The load surface of a tracked site carrier. Pallets and loose pipe are set straight on it, and ribs below hold it up.

- Must take a 1,200 x 800 pallet and pass a 1.1 m gate.
- Ribs: five steel tubes across, 40 wide, 40 high and 988 long, at 300 mm pitch from the deck's middle. The outer faces of the end ribs are 620 mm from it.
- Rib ends must be covered, with no sharp corner at shin height.
- The tracks' lugs pass 80 mm below the top face, where their corners swing over the sprockets.
- 1,000 kg spread over the deck.
- Rain and mud; 200 a year.

A shallow pan of 3 mm S235, laser-cut and folded, gives a flat top and a stiff edge in one piece. At 1,250 x 1,000 it closes round the ribs with 2 mm to spare at the ends and takes the pallet.

Between ribs the sheet spans 260 mm. Under 1,000 kg spread out, 0.0078 N/mm² x 260²/12 = 44 N mm per mm of width, or 29 MPa. A pipe end set down between ribs can still dent it.

The edges turn down 45 mm. That hides the 40 mm ribs by 2 mm and stays 35 mm above the lugs. Bends have a 3 mm inside radius. The end flanges overlap the side ones and their bends run on over the corners, so the seams can be welded and ground round before powder coating.

The model, in CadQuery:

```python
"""Deck sheet."""

import math
import cadquery as cq

CORNER_GAP = 0.2  # between flanges that are welded shut
DECK_W = 1000
DECK_L = 1250
DECK_EDGE = 45
DECK_T, DECK_BEND = 3, 3
CORNER_ANGLES = range(15, 91, 15)  # along an end flange's bend, where it runs on over a corner


def channel(plane, width, depth, t, bend):
    """Section of a channel with its back on top, at y = 0."""
    knee = t + bend
    x = width / 2
    return (
        cq.Workplane(plane)
        .moveTo(-x, -depth)
        .vLineTo(-knee)
        .tangentArcPoint((knee, knee))
        .hLineTo(x - knee)
        .tangentArcPoint((knee, -knee))
        .vLineTo(-depth)
        .hLineTo(x - t)
        .vLineTo(-knee)
        .tangentArcPoint((-bend, bend))
        .hLineTo(knee - x)
        .tangentArcPoint((-bend, -bend))
        .vLineTo(-depth)
        .close()
    )


def pan(width, length, depth, t, bend):
    """Sheet with four edges turned down, as it leaves the brake; the end flanges overlap the side ones."""
    knee = t + bend
    sides = channel("XZ", width, depth, t, bend).extrude(length / 2 - knee, both=True)
    ends = channel("YZ", length, depth, t, bend).extrude(width / 2 - knee, both=True)
    flanges = cq.Workplane("XY", origin=(0, 0, -knee))
    end_flanges = flanges.rarray(1, length - t, 1, 2).rect(width, t).extrude(knee - depth)
    side_flanges = (
        cq.Workplane("XY", origin=(0, 0, -knee))
        .rarray(width - t, 1, 2, 1)
        .rect(t, length - 2 * (t + CORNER_GAP))
        .extrude(knee - depth)
    )
    return sides.union(ends).union(end_flanges).union(side_flanges)


def deck_corner():
    """What runs on past the end of a bend about the x axis, from its top to its flange at +y: it reaches further, the further it has turned."""
    knee = DECK_T + DECK_BEND
    sections = []
    for angle in CORNER_ANGLES:
        turn = math.radians(angle)
        plane = cq.Plane(origin=(0, 0, 0), xDir=(1, 0, 0), normal=(0, -math.cos(turn), math.sin(turn)))
        sections.append(
            cq.Workplane(plane)
            .moveTo(0, DECK_BEND + DECK_T / 2)
            .rect(knee * math.sin(turn), 2 * DECK_T, centered=(False, True))
            .val()
        )
    bend = cq.Workplane("YZ").circle(knee).circle(DECK_BEND).extrude(2 * knee, both=True)
    return (
        cq.Workplane(obj=cq.Solid.makeLoft(sections, True))
        .intersect(bend)
        .translate((DECK_W / 2 - knee, DECK_L / 2 - knee, -knee))
    )


corners = deck_corner().mirror("YZ", union=True).mirror("XZ", union=True)
deck = pan(DECK_W, DECK_L, DECK_EDGE, DECK_T, DECK_BEND).union(corners)

result = deck
```
